We need the front and top of a benchtop furnace's case, 350 wide, 460 deep and 470 mm high, 300 a year. Heights run from its lower edge, widths from its middle. That edge is the underside of a base, whose front lap, 305.6 wide and 15 high, stands flush with the front between its two feet. Side panels lie against planes at ±173.8, a rear panel at 458.8 behind the front face, and a shelf joins the front's inside between heights 140 and 155. A square front tray, 302 inside its rim and centred at height 296, hangs on the front while its 3.5 mm side screws are started; these sit 125 above and below its centre, 6.5 in front of the case. Each of the two folded pieces may run 0.35 mm out a side. The tray's door can pull 220 N forward. The hot box's ceramic mouth, 150 square, passes through at the tray's centre. Below, a control panel is held by 4.2 mm screws at ±163, heights 13 and 121; its devices and screws reach through the front within ±130 and up to height 134.

Front and top are one folding of 1.2 mm DC01, laser-cut, bent on the brake and powder-coated after welding. That leaves no seam along the upper front edge. Laps 15 mm deep, mitred where they meet, give the side panels and rear something to be spot-welded or closed against.

The upper opening is 303 wide and runs from height 157 to 447.5; the lower one is 306 × 136 and open at the bottom. The 21 mm strip between them takes the shelf's weld.

The tray hangs on a lip 200 long at the top, which reaches 11.8 mm forward. Four lips only 22 long stand at the side screws. Their faces lie 150.3 from the tray's centre against its 151, so the 0.7 mm of play covers both foldings. Being short, the side lips give as the screws draw up. Pilot holes are 2.7 mm for the tray's screws and 3.2 mm for the panel's.

The part in FreeCAD (millimetres):

```python
"""Case. Front and top in one. The front plate (the tray) hangs on the top lip while its screws are started; the four short side lips give to them.

The origin is the middle of the front's outer face, 235 above the case's lower edge; y runs up and z to the rear.
MID_Z, AXIS_Z and SILL_Z are heights above the bench, which lies RUNNER below that edge. The front's feet end 2.4 above the edge.
"""

import math

import FreeCAD as App
import Part
from FreeCAD import Vector

WIDTH, DEPTH, HEIGHT = 350, 460, 470
SHEET = 1.2
HEAVY_SHEET = 2
LAP = 15
PLAY = 0.2
BEND, INNER_W, INNER_D = 2 * SHEET, WIDTH - 2 * SHEET, DEPTH - SHEET
RUNNER = 35
MID_Z, AXIS_Z = RUNNER + HEIGHT / 2, 331
FOLD_PLAY = 0.7  # a side, between folded pieces that go into each other: four bends of 0.2 and two coats
SILL_Z, BAY_OPENING, LIP, SIDE_LIP_W, TOP_LIP_W = 192, 136, 13, 22, 200  # the two openings in the front, and its lips
PLATE = 306
PLATE_SCREW_Y = -6.5
PLATE_SCREW_Z = 125
PANEL_H = 140
PANEL_SCREW_X = 163
PANEL_SCREW_Z = (-57, 51)
BOTH = (-1, 1)

PLATE_SCREWS = [(AXIS_Z - MID_Z + u * PLATE_SCREW_Z, PLATE_SCREW_Y) for u in BOTH]
PANEL_SCREWS = [(s * PANEL_SCREW_X, RUNNER + PANEL_H / 2 - MID_Z + z) for s in BOTH for z in PANEL_SCREW_Z]
PILOT = {2.9: 2.3, 3.5: 2.7, 4.2: 3.2}


def web(width, length, t=SHEET):
    """The flat between the bends of a pan of this outside size."""
    w, d = width - 4 * t, length - 4 * t
    return Part.makeBox(w, d, t, Vector(-w / 2, -d / 2, 0))


def flange(pan, sides, reach, length, height, t=SHEET, at=(0, 0)):
    """A square bend and its leg on each of the sides (angles about z), its outside at reach.
    A negative height folds down."""
    x, c = reach - 2 * t, math.sqrt(0.5)

    def point(px, pz):
        return Vector(px, -length / 2, pz)

    outer = Part.Arc(point(x, 0), point(x + 2 * t * c, 2 * t - 2 * t * c), point(reach, 2 * t)).toShape()
    leg = Part.makePolygon([
        point(reach, 2 * t),
        point(reach, abs(height)),
        point(reach - t, abs(height)),
        point(reach - t, 2 * t),
    ])
    inner = Part.Arc(point(reach - t, 2 * t), point(x + t * c, 2 * t - t * c), point(x, t)).toShape()
    end = Part.LineSegment(point(x, t), point(x, 0)).toShape()
    profile = Part.Wire([outer] + leg.Edges + [inner, end])
    bent = Part.Face(profile).extrude(Vector(0, length, 0))
    if height < 0:
        bent = bent.mirror(Vector(0, 0, t / 2), Vector(0, 0, 1))
    for side in sides:
        pan = pan.fuse(bent.rotated(Vector(0, 0, 0), Vector(0, 0, 1), side).translated(Vector(at[0], at[1], 0)))
    return pan


edge = PLATE / 2 - HEAVY_SHEET - FOLD_PLAY + SHEET
case = web(INNER_W, HEIGHT)
case = case.cut(Part.makeBox(2 * edge, AXIS_Z + edge - SILL_Z, SHEET, Vector(-edge, SILL_Z - MID_Z, 0)))
case = case.cut(Part.makeBox(PLATE, BAY_OPENING, SHEET, Vector(-PLATE / 2, -HEIGHT / 2, 0)))
for s in BOTH:
    case = flange(case, [0, 180], BEND - edge, SIDE_LIP_W, -LIP, at=(0, AXIS_Z - MID_Z + s * PLATE_SCREW_Z))
case = flange(case, [270], BEND - edge, TOP_LIP_W, -LIP, at=(0, AXIS_Z - MID_Z))
case = flange(case, [0, 180], INNER_W / 2, HEIGHT - 2 * BEND - SHEET, LAP)
case = flange(case, [90], HEIGHT / 2, INNER_W - 2 * BEND, LAP)

top = web(INNER_W, INNER_D)
top = flange(top, [0, 180], INNER_W / 2, INNER_D - 2 * BEND - SHEET, LAP)
top = flange(top, [90], INNER_D / 2, INNER_W - 2 * BEND, LAP)
top = top.rotated(Vector(0, 0, 0), Vector(1, 0, 0), 90).translated(Vector(0, HEIGHT / 2, INNER_D / 2))
case = case.fuse(top).removeSplitter()

mitre = Part.makeBox(2 * BEND, 2 * PLAY, 2 * LAP, Vector(-BEND, -PLAY, 0))
mitre = mitre.rotated(Vector(0, 0, 0), Vector(1, 0, 0), 45)
for s in BOTH:
    case = case.cut(mitre.translated(Vector(s * INNER_W / 2, HEIGHT / 2, 0)))  # mitres between the laps

for y, z in PLATE_SCREWS:
    case = case.cut(Part.makeCylinder(PILOT[3.5] / 2, PLATE, Vector(-PLATE / 2, y, z), Vector(1, 0, 0)))
for x, y in PANEL_SCREWS:
    case = case.cut(Part.makeCylinder(PILOT[4.2] / 2, 4 * SHEET, Vector(x, y, -2 * SHEET)))

result = case.removeSplitter()
Part.show(result)
```
